Each of a quadcopter's four arms carries a motor that lifts with 45 N, and a leg 52.5 mm inboard that may take 90 N in a landing; 600 are needed a year, and left arms mirror right ones. From the motor's axis, with u outward and v across, the motor has four M3 screws on a 19 mm circle at 45° to the arm and a 5.7 mm screw head to be reached at its centre, the leg's jaws are 12.4 mm apart, and two flat plates clamp the root with M3 screws at (-169.7, 0.1) and (-183.3, -18.5), plus, on rear arms, (-173.3, -6.6) on the left or (-178, -14.2) on the right. The clamp begins at u = -161, the next arm lies beyond a line through (-200, -22.8) and (-187.3, -33.4), and the arm must come out past an M3 screw that stays at (-196.5, -5.8).

A flat plate can be turned over, so one shape with all four root holes serves every corner. It is routed from 7 mm 7075-T6 and anodised.

The arm is 12 mm wide in the leg's jaws and tapers up to 15 mm at the root. Four slots lighten it. At the innermost, 9.2 mm of width is left 153 mm from the motor: 45 x 153 / (9.2 x 7² / 6) = 92 MPa. A landing gives 90 x 101 / 75 = 121 MPa. Both are far below the alloy's yield, near 500 MPa; the thickness is there for stiffness.

The tip widens to about 24 mm round the motor's screws, with an 8 mm hole for reaching the centre screw. There is a further 4.5 mm hole at the tip. At the root, a 3.4 mm slot open at the end lets the arm slide off the screw that stays, and a window removes metal between the bolts.

CAD program (CadQuery, mm):

```python
"""Arm. Origin on the motor's axis. The left and right arms are one plate, turned over."""

import math
import cadquery as cq

MOTOR_X, MOTOR_Y, ARM_ANGLE = 162, 146, 40
ARM_T = 7
M3_HOLE = 3.2


def polar(r, angle):
    return r * math.cos(math.radians(angle)), r * math.sin(math.radians(angle))


def on_arm(x, y):
    """A point of the rear left quarter as the arm sees it: along it from the motor, and across."""
    c, s = polar(1, ARM_ANGLE)
    return (x - MOTOR_X) * c + (y - MOTOR_Y) * s, (y - MOTOR_Y) * c - (x - MOTOR_X) * s


STACK = 30.5  # 30.5 x 30.5 flight stack pattern
ROOT_BOLTS = [(32, 37), (33.5, 14)]
THIRD_BOLTS = [(33.5, 29.5), (-34.8, 20.7)]  # each rear arm has a third bolt
SIDE_X = 40
ARM_W, ROOT_W, TAPER_FROM, TAPER_TO, ROOT_END = 12, 15, -86, -160, -200
ARM_PAD = [(-16, ARM_W / 2, 8), (-10, 12.2, 4), (-5, 12.2, 4), (0, 11.6, 6), (5, 12, 4), (9.5, 11.8, 3), (12.5, 10, 4), (25, 9.2, 5.5)]
TIP_HOLE, TIP_HOLE_D, SHAFT_HOLE_D = 19, 4.5, 8
ARM_SLOTS = [(-52.5, 0, 23, 5), (-88, 0, 28, 5), (-119, 0, 28, 5), (-146, 0, 20, 5.5)]  # lightening
ROOT_WINDOW = [(20, 4, 2.5), (29, 4, 2.5), (29, 30, 2.5), (16, 27, 2.5), (13.5, 21, 1.5), (20, 21, 2)]  # in the rear left quarter
MOTOR_PCD = 19  # four M3 on a 19 mm circle
MOTOR_HOLES = [polar(MOTOR_PCD / 2, 45 + 90 * k) for k in range(4)]


def outline(corners):
    """A sketch through corners (x, y, radius)."""
    turn = sum(a[0] * b[1] - b[0] * a[1] for a, b in zip(corners, [*corners[1:], corners[0]]))
    points = [c[:2] for c in (corners if turn > 0 else corners[::-1])]
    sketch = cq.Sketch().polygon([*points, points[0]])
    for x, y, radius in corners:
        if radius:
            corner = cq.selectors.NearestToPointSelector((x, y, 0))
            sketch = sketch.reset().vertices(corner).fillet(radius)
    return sketch.reset()


screw_u, screw_v = on_arm(STACK / 2, STACK / 2)
c, s = polar(1, ARM_ANGLE)
heel = (0.2 - MOTOR_Y - ROOT_END * s) / c
side = [(TAPER_TO, ROOT_W / 2, 0), (TAPER_FROM, ARM_W / 2, 0), *ARM_PAD]
root = [(*on_arm(SIDE_X, 33.5), 6), (*on_arm(SIDE_X, 0.2), 1), (ROOT_END, heel, 1), (ROOT_END, ROOT_W / 2, 2)]

window = cq.Workplane("XY").placeSketch(outline([(*on_arm(x, y), r) for x, y, r in ROOT_WINDOW])).extrude(ARM_T)
part = (
    cq.Workplane("XY")
    .placeSketch(outline([*side, *[(u, -v, r) for u, v, r in reversed(side)], *root]))
    .extrude(ARM_T)
    .cut(window)
    .pushPoints([(screw_u - 4, screw_v)])
    .slot2D(8 + 3.4, 3.4)  # clears the stack screw, so that one arm comes out alone
    .cutBlind(ARM_T)
    .pushPoints([*MOTOR_HOLES, *[on_arm(abs(x), y) for x, y in ROOT_BOLTS + THIRD_BOLTS]])
    .circle(M3_HOLE / 2)
    .cutBlind(ARM_T)
    .pushPoints([(TIP_HOLE, 0)])
    .circle(TIP_HOLE_D / 2)
    .cutBlind(ARM_T)
    .pushPoints([(0, 0)])
    .circle(SHAFT_HOLE_D / 2)
    .cutBlind(ARM_T)
)
for x, y, length, width in ARM_SLOTS:
    part = part.pushPoints([(x, y)]).slot2D(length, width).cutBlind(ARM_T)

result = part
```
